Please design the latch that holds a press's jaw shut against 31.7 kN. Its pivot is zero, with x forward along the pull. The pin is 9.9 mm, in a fork 11 mm wide. The jaw offers a 9.8 mm slot with a shoulder on each side at x 31, square to a line dropping 4 degrees forward. Behind them is a pocket 23.6 mm wide and 12.5 mm long, open at the top, with its floor 9.4 mm below the pin's height at the shoulders and falling forward at the same 4 degrees.

Behind the pivot, the frame has an upright face at x −10.5, from 14 to 3.5 mm below the pin, and then a ledge running back to x −26. A spring, 4.4 mm in diameter, rises from the frame at x −13.8, and its top is 5.6 mm above the pin. The closing jaw pushes the latch's front up, by 25 degrees at most. Unloaded, the jaw can close about 1 mm further at the shoulders, which lets the latch swing in and out. A thumb must free it. Wet sites; 4,000 a year.

A T-bar passes through the slot and pulls on both shoulders, so the load stays central. The neck is 9 mm wide and about 14 mm high, and 31.7 kN gives it roughly 250 MPa. With sharper stress at the corners, the latch is forged in 42CrMo4, machined with 2 mm radii beside the neck, hardened to 46 HRC and nickel plated. Within four hours of plating it is baked at about 200 °C for a day, because hydrogen from the bath can crack steel this hard under load.

The T-head is 19 mm wide. Its faces lean 4 degrees, so that load at mid-neck passes through the pin. Square faces would let it lift the head.

The lug is 10.7 mm thick for the fork. Behind the pin, a heel at x −10.5 rests on the frame's upright face and sets the closed position. The tail runs on to about x −26 for the thumb. Its underside is 7.6 mm above the ledge, which allows about 25 degrees before they meet. A shallow 4.8 mm pocket holds the spring's top.

CAD program (FreeCAD, mm):

```python
"""Latch."""

from math import radians, sin, tan
import FreeCAD as App
import Part
from FreeCAD import Vector


def point(d):
    """Height of a 118 degree drill point."""
    return d / 2 / tan(radians(59))


DRAFT = 5
FORK = 11
HEAD_PIN_D = 10
HEEL = -10.5
LATCH_SPRING_X = -13.8
LATCH_SPRING = (4.4, 0.6, 15)
SPRING_HOLE_D = 4.8
LUG_T = FORK - 0.3
NECK_T = 9
TEE_T = 19
LUG_END = 12
TEE_FACE = 31
CHIN = 4.1
NECK_R = 2
UNDERCUT = 4  # the T-head's shoulders lean, square to the line from the pin through the middle of the neck
LEAN = App.Placement(Vector(TEE_FACE, 0, 0), App.Rotation(Vector(0, 1, 0), UNDERCUT))
LATCH_SIDE = [(34, -9, 2), (34, 5, 2), (LUG_END + 2, 7.2, 6), (LUG_END - 2, 10.3, 6), (-13, 17, 30), (-25.3, 18.2, 2), (-25.8, 13.6, 2), (-17.5, 11.5, 6), (-17.3, CHIN - 1.2, 2), (HEEL - 1.5, CHIN - 1.2, 2), (HEEL - 1.5, -7, 2), (-3.5, -10.7, 9), (LUG_END - 1, -10.7, 3), (LUG_END + 2.5, -7.5, 4)]
LATCH_TEE = [(TEE_FACE - 1.8, -9.2, 3.4), (36, -9.2, 4), (41.3, -5.2, 2.5), (41.7, 4.8, 3), (TEE_FACE - 1.2, 5.5, 2.5)]
LATCH_HEEL = [(HEEL, -10), (HEEL, CHIN, 3), (-19, CHIN)]
LATCH_SEAT = CHIN + 1.5


def outline(points, height=0, inset=0):
    """A wire through (u, v) or (u, v, corner radius), anticlockwise. An inset needs every corner round."""
    corners = [Vector(p[0], p[1], height) for p in points]
    bends = []
    for i, (u, v, *radius) in enumerate(points):
        corner = corners[i]
        if not radius:
            bends.append([corner])
            continue
        r = radius[0]
        back = (corners[i - 1] - corner).normalize()
        ahead = (corners[(i + 1) % len(corners)] - corner).normalize()
        half = back.getAngle(ahead) / 2
        inward = (back + ahead).normalize()
        centre = corner + inward * (r / sin(half))
        arc = [corner + back * (r / tan(half)), centre - inward * r, corner + ahead * (r / tan(half))]
        # Outer corners tighten with the inset, inner ones open
        convex = ahead.cross(back).z > 0
        scale = (r - inset if convex else r + inset) / r
        bends.append([centre + (p - centre) * scale for p in arc])
    edges = []
    for i, bend in enumerate(bends):
        edges.append(Part.LineSegment(bends[i - 1][-1], bend[0]).toShape())
        if len(bend) == 3:
            edges.append(Part.Arc(*bend).toShape())
    return Part.Wire(edges)


def through(points, thickness):
    """An outline (x, y) drawn out evenly across z."""
    return Part.Face(outline(points, -thickness / 2)).extrude(Vector(0, 0, thickness))


def upright(shape):
    """Stand a shape up, from (x, y) to (x, z)."""
    return shape.rotated(Vector(0, 0, 0), Vector(1, 0, 0), 90)


def forged(points, thickness, edge):
    """The front half of a forged plate, with draft from the parting plane and a rounded edge."""
    height = thickness / 2
    inset = height * tan(radians(DRAFT))
    half = Part.makeLoft([outline(points), outline(points, height, inset)], True, True)
    front = max(half.Faces, key=lambda face: face.CenterOfMass.z)
    return upright(half.makeFillet(edge, front.Edges))


def latch_forging():
    half = forged(LATCH_SIDE, LUG_T + 2, 1.2).fuse(forged(LATCH_TEE, TEE_T, 1.5))
    return half.fuse(half.mirror(Vector(0, 0, 0), Vector(0, 1, 0))).removeSplitter()


latch = latch_forging()
lug = [(-30, LUG_T / 2), (LUG_END + NECK_R, LUG_T / 2), (LUG_END + NECK_R, 12), (-30, 12)]
neck = [(LUG_END, NECK_T / 2, NECK_R), (LUG_END + 13, NECK_T / 2), (LUG_END + 13, 12), (LUG_END, 12)]
shoulder = [(-12, NECK_T / 2), (0, NECK_T / 2, NECK_R), (0, 12), (-12, 12)]
for plane, cheek in ((App.Placement(), lug), (App.Placement(), neck), (LEAN, shoulder)):
    room = through(cheek, 50)
    rooms = room.fuse(room.mirror(Vector(0, 0, 0), Vector(0, 1, 0)))
    rooms.Placement = plane
    latch = latch.cut(rooms)
latch = latch.cut(upright(through(LATCH_HEEL + [(LATCH_HEEL[2][0], LATCH_HEEL[0][1])], 20)))
latch = latch.cut(Part.makeCylinder(HEAD_PIN_D / 2, 2 * LUG_T, Vector(0, -LUG_T, 0), Vector(0, 1, 0)))

# The room that a drill leaves: depth reaches to its point
depth = 10 + point(LATCH_SPRING[0])
bore = depth - point(SPRING_HOLE_D)
bottom = LATCH_SEAT - 10
spring_hole = Part.makeCylinder(SPRING_HOLE_D / 2, bore, Vector(LATCH_SPRING_X, 0, bottom)).fuse(
    Part.makeCone(SPRING_HOLE_D / 2, 0, point(SPRING_HOLE_D), Vector(LATCH_SPRING_X, 0, bottom + bore))
)
latch = latch.cut(spring_hole)

result = latch.removeSplitter()
Part.show(result)
```
